Three doors of an indoor switchgear panel hang on this upright at the left of the doorway. Measured left from the panel's middle, back from the frame's front and up from the ground, each hinge has two M5 screws at 376, 19 above and below 109, 604, 851, 1179, 1507, 1668 and 2144; they also pass through the side wall's flange, which lies 2.66 back from 340 outwards and has M8 threads at 352, at heights 60, 530, 1010, 1430 and 2060. At the doorway's edge, 330, a cross rail is bolted on with M8 at 26 back, 715 and 775 up, and a truck's latch bar, 6.35 × 24, enters by 8 at 23.4 back and 842 up, pushing forward with 1.5 kN; a sill ends at 30, a roof lip starts at 2173, shelves start 46 back, an arc may pull each hinge with 3.3 kN; 500 a year.

The hinges need a flat front and the cross rail a face square to it, so the post is an angle, laser-cut and bent from galvanised DX51D. The sheet is 2.66 mm because that fills the step in front of the wall's flange and brings the hinges flush with the frame.

The front leg runs from 330 to 398. The hinge screws clamp it to the wall's flange, so an arc's pull, 3.3 kN / 2 = 1.65 kN a screw, goes into both sheets and not into the post alone.

The other leg is 45 deep and stops 1 before the shelves. It carries two pressed M8 nuts, so the rail is bolted on from the doorway. The latch slot, 7 × 26, gives the bar 0.3 of play on each flat and 1 at each edge, with 20 mm of steel in front to take its push.

The post runs from 31 to 2172, 1 clear of sill and roof lip.

The part in OpenSCAD (millimetres):

```openscad
// Left post.

$fn = 96;

DOOR_SHEET = 2.66;
PLATE = 3.04;
PLATE_6 = 6.35;
CLEAR_5 = 5.5;
CLEAR_8 = 9;
CLINCH_HOLE_8 = 10.5;
EDGE_BREAK = 0.25;
DOORWAY = 330;
POST_DEPTH = 45;
POST_EDGE = 398;
SILL_Z = 30;
HEAD_Z = 2173;
POST_BOLT_X = 352;
POST_BOLT_Z = [60, 530, 1010, 1430, 2060];
DOCK_BOLT_Y = 26;
DOCK_BOLT_Z = [715, 775];
HINGE_AXIS = [-376, -21];
HINGE_SCREW_Z = [-19, 19];
HINGE_Z = [
    1668, 2144,       // LV door
    851, 1179, 1507,  // Breaker door
    109, 604          // Cable door
];
PORT = [9, 842];
END_BEAM_Y = [14, 54];
LATCH_T = PLATE_6;
LATCH_H = 24;
LATCH_Y = END_BEAM_Y[0] + 6.2;
LATCH_AT = [LATCH_Y + LATCH_T / 2, PORT[1]];
LATCH_SLOT = [LATCH_T + 0.6, LATCH_H + 2];

BOTTOM = SILL_Z + 1;
TOP = HEAD_Z - 1;
BEND = 2 * DOOR_SHEET;  // outside radius
eps = 1;

module slab(start, end) {
    translate([0, 0, start])
        linear_extrude(end - start) children();
}

// Holes through the sheet that has a face at this level.
module pierce_x(level) {
    translate([level - PLATE - 1, 0, 0])
        rotate([90, 0, 90])
            linear_extrude(2 * (PLATE + 1)) children();
}

module pierce_y(level) {
    translate([0, level + PLATE + 1, 0])
        rotate([90, 0, 0])
            linear_extrude(2 * (PLATE + 1)) children();
}

// All that lies deeper than this below the outside of the bent sheet.
module within(depth, over = 0) {
    x = DOORWAY + BEND;
    hull() {
        translate([x, BEND])
            circle(BEND - depth);
        translate([x, depth])
            square([POST_EDGE + over - x, POST_DEPTH + over - depth]);
        translate([DOORWAY + depth, BEND])
            square([POST_EDGE + over - DOORWAY - depth, POST_DEPTH + over - BEND]);
    }
}

// The bent sheet, with both sides of its cut edges chamfered.
module fold() {
    difference() {
        hull() {
            slab(BOTTOM, TOP) within(EDGE_BREAK);
            slab(BOTTOM + EDGE_BREAK, TOP - EDGE_BREAK) within(0);
        }

        // inside of the bend, flared at both ends
        slab(BOTTOM - eps, TOP + eps) within(DOOR_SHEET, eps);
        hull() {
            slab(BOTTOM - eps, BOTTOM) within(DOOR_SHEET - EDGE_BREAK, eps);
            slab(BOTTOM - eps, BOTTOM + EDGE_BREAK) within(DOOR_SHEET, eps);
        }
        hull() {
            slab(TOP, TOP + eps) within(DOOR_SHEET - EDGE_BREAK, eps);
            slab(TOP - EDGE_BREAK, TOP + eps) within(DOOR_SHEET, eps);
        }

        // long edges of the two flanges
        for (t = [0, DOOR_SHEET], p = [[DOORWAY + t, POST_DEPTH], [POST_EDGE, t]])
            slab(BOTTOM - eps, TOP + eps)
                translate(p) circle(EDGE_BREAK, $fn = 4);
    }
}

// The latch slot; its chamfers stop short of the corners.
module latch_window() {
    pierce_x(DOORWAY)
        translate(LATCH_AT) square(LATCH_SLOT, center = true);

    for (x = [DOORWAY, DOORWAY + DOOR_SHEET], s = [-1, 1]) {
        translate([x, LATCH_AT[0] + s * LATCH_SLOT[0] / 2, LATCH_AT[1]])
            cylinder(r = EDGE_BREAK, h = LATCH_SLOT[1] - 4 * EDGE_BREAK, center = true, $fn = 4);
        translate([x, LATCH_AT[0], LATCH_AT[1] + s * LATCH_SLOT[1] / 2])
            rotate([90, 0, 0])
                cylinder(r = EDGE_BREAK, h = LATCH_SLOT[0] - 4 * EDGE_BREAK, center = true, $fn = 4);
    }
}

// Hinge screws go through post and wall flange alike.
module door_fitting_holes() {
    pierce_y(DOOR_SHEET)
        for (z = HINGE_Z, dz = HINGE_SCREW_Z)
            translate([-HINGE_AXIS[0], z + dz]) circle(d = CLEAR_5);
}

// What is drawn for the right becomes the left piece.
mirror([1, 0, 0])
    difference() {
        fold();
        pierce_y(0)
            for (z = POST_BOLT_Z)
                translate([POST_BOLT_X, z]) circle(d = CLEAR_8);
        pierce_x(DOORWAY)
            for (z = DOCK_BOLT_Z)
                translate([DOCK_BOLT_Y, z]) circle(d = CLINCH_HOLE_8);
        latch_window();
        door_fitting_holes();
    }
```
